This leg joins a rover's suspension pivot to its rear wheel, and two are built a year. Along the leg, which slopes down at 32°, count from a datum 30 mm straight above the pivot: two side plates 30 mm apart take M5 bolts at 65 and 105 mm round a 62 mm pivot hub, a flat wheel bracket lies on the outer face with M5 bolts at 442 and 472 mm, and the axle is at 532 mm, with a 60 mm brake round it that reaches into the leg's path. Each bolt gets a pressed-in sleeve, 10.05 mm across and 28 mm long. A landing wheel, 180 mm across, pushes up with 260 N, 70 mm outboard of the leg, and its drive adds up to 25 N m.

Bending at the last plate bolt governs: 260 N × (532 − 105) × cos 32° = 94 N m, plus 25 N m from the drive. That torque comes with a push along the ground of 25 N m / 90 mm = 278 N, which adds 278 N × (532 − 105) × sin 32° = 63 N m when the rover backs or brakes: 182 N m in all. Box tube of 30 × 30 × 2 mm in aluminium 6063-T6 has a section modulus of 1.96 cm³, so the stress is about 93 MPa, and the tube yields only at 170 MPa. It fits between the plates as bought, and its closed section takes the twist from the outboard wheel.

It is sawn to 434 mm, from 50 to 484 mm. The upper end then clears the hub by nearly 5 mm, and the lower end stops 18 mm short of the brake.

All four bolt holes lie at mid-height of the side walls, where bending stress is lowest. Each is 5.5 mm, opened to 10 mm in one wall for its sleeve. At the plates that is the outer wall. At the wheel it is the inner one, so the bracket lies on an unbroken face.

The part in CadQuery (millimetres):

```python
"""Rear tube."""

import cadquery as cq

CLEAR = {3: 3.4, 4: 4.5, 5: 5.5, 6: 6.6, 8: 9}
TUBE = 30
TUBE_WALL = 2
REAR_LEG = 532
ROCKER_TUBE_START = 50
ROCKER_BOLTS = (65, 105)
TUBE_SHORT, DRIVE_BOLTS = 48, (60, 90)  # from the axle
LEG_SPACER = 10


def leg_tube(height, start, end, outer, inner):
    """Along x from the datum above the pivot, z outward. Spacers go in through the outer wall at the plates, and through the inner one at a drive."""
    return (
        cq.Workplane("YZ")
        .workplane(offset=start)
        .rect(height, TUBE)
        .rect(height - 2 * TUBE_WALL, TUBE - 2 * TUBE_WALL)
        .extrude(end - start)
        .copyWorkplane(cq.Workplane("XY", origin=(0, 0, TUBE / 2)))
        .pushPoints([(x, 0) for x in outer])
        .cboreHole(CLEAR[5], LEG_SPACER, TUBE_WALL)
        .copyWorkplane(cq.Workplane("YX", origin=(0, 0, -TUBE / 2)))
        .pushPoints([(0, x) for x in inner])
        .cboreHole(CLEAR[5], LEG_SPACER, TUBE_WALL)
    )


REAR_TUBE_CUT = (TUBE, ROCKER_TUBE_START, REAR_LEG - TUBE_SHORT, ROCKER_BOLTS, tuple(REAR_LEG - x for x in DRIVE_BOLTS))

result = leg_tube(*REAR_TUBE_CUT)
```
